Annular piston that slides forward 2 mm under air and pushes a gripper's fingers shut through a steel plate.

- Datum: its own rear face, where another piston's 11 mm stop strikes at the end of opening.
- Outside: a 16 mm cylinder, sealed by a U-cup 16 x 13 x 2. A relief groove in the cylinder reaches up to 0.9 mm when the piston is fully back.
- Inside: an 8.9 mm rod whose own seal, 9.4 mm across when free, enters from the rear and works between 3.8 and 11.3 mm.
- Front: the plate, 1.2 mm thick with an 11.15 mm hole, seats at 11.6 mm and must never come loose.
- 82 N at 0.6 MPa; 180 cycles a minute; greased.
- 4,000 a year.

Both inside and outside are sliding faces on one axis, which suits turning. 6061-T6 is light for three cycles a second; it is hard anodised, and the bore is honed and polished for the rod seal.

The body is 15.9 mm across and 11.6 mm long, so the 9 mm bore just covers the rod seal's travel to 11.3 mm. The rear mouth opens at 30 degrees to 9.7 mm, wider than the free seal, so the lip enters without being cut.

The outer seal's groove starts 2 mm from the rear and stays clear of the relief groove. Under it, 2 mm of wall remains.

An 11 mm collar passes through the plate and is rolled over to an 11.8 mm rim. That holds the plate without screws that could work loose. The collar is masked from the anodising: its edge stretches 7% in the rolling, and a hard coat would crack there and shed grit beside the rod. The price is that plate and piston are replaced together.

The part in build123d (millimetres):

```python
"""Piston B."""

from math import radians, tan
from build123d import *

BORE = 16  # H9, honed, and polished to Ra 0.4 after anodising
LEAD_IN = 30  # degrees, wherever a seal enters a bore
LEAD = 0.3  # chamfer wherever one piece is put into another
SLIDE_PLAY = 0.1  # half of it is taken up by the anodic coats
PISTON_D = BORE - SLIDE_PLAY
ROD_BORE = 9
SEAL_W = 1.5
SEAL_GROOVE_W = 2.3
SEAL_GROOVE_D = BORE - 2 * SEAL_W
SLEEVE_L, SEAL_B_AT, SLEEVE_LEAD = 11.6, 2, 0.6
COLLAR_D, COLLAR_BORE, RIM_D, RIM_T = 11, 9.4, 11.8, 0.5
PLATE_T = 1.2


def turned(points):
    """A solid of revolution about z, from a half section of (radius, z)."""
    with BuildPart() as solid:
        with BuildSketch(Plane.XZ):
            with BuildLine():
                Polyline(points, close=True)
            make_face()
        revolve(axis=Axis.Z)
    return solid.part


def ring_groove(outer, root, start, width):
    """The four corners of a groove in a half section."""
    return [(outer / 2, start), (root / 2, start), (root / 2, start + width), (outer / 2, start + width)]


def sleeve(collar):
    """Piston B, along z, with the given end of its collar."""
    r, e, bore = PISTON_D / 2, LEAD, ROD_BORE / 2
    with BuildPart() as piston:
        add(turned([(bore, SLEEVE_LEAD), (bore + SLEEVE_LEAD * tan(radians(LEAD_IN)), 0), (r - e, 0), (r, e),
                    *ring_groove(PISTON_D, SEAL_GROOVE_D, SEAL_B_AT, SEAL_GROOVE_W), (r, SLEEVE_L - e), (r - e, SLEEVE_L),
                    (COLLAR_D / 2, SLEEVE_L), *collar, (COLLAR_BORE / 2, SLEEVE_L), (bore, SLEEVE_L)]))
    return piston.part


seat = SLEEVE_L + PLATE_T

result = sleeve([(COLLAR_D / 2, seat), (RIM_D / 2, seat), (RIM_D / 2, seat + RIM_T), (COLLAR_BORE / 2, seat + RIM_T)])
```
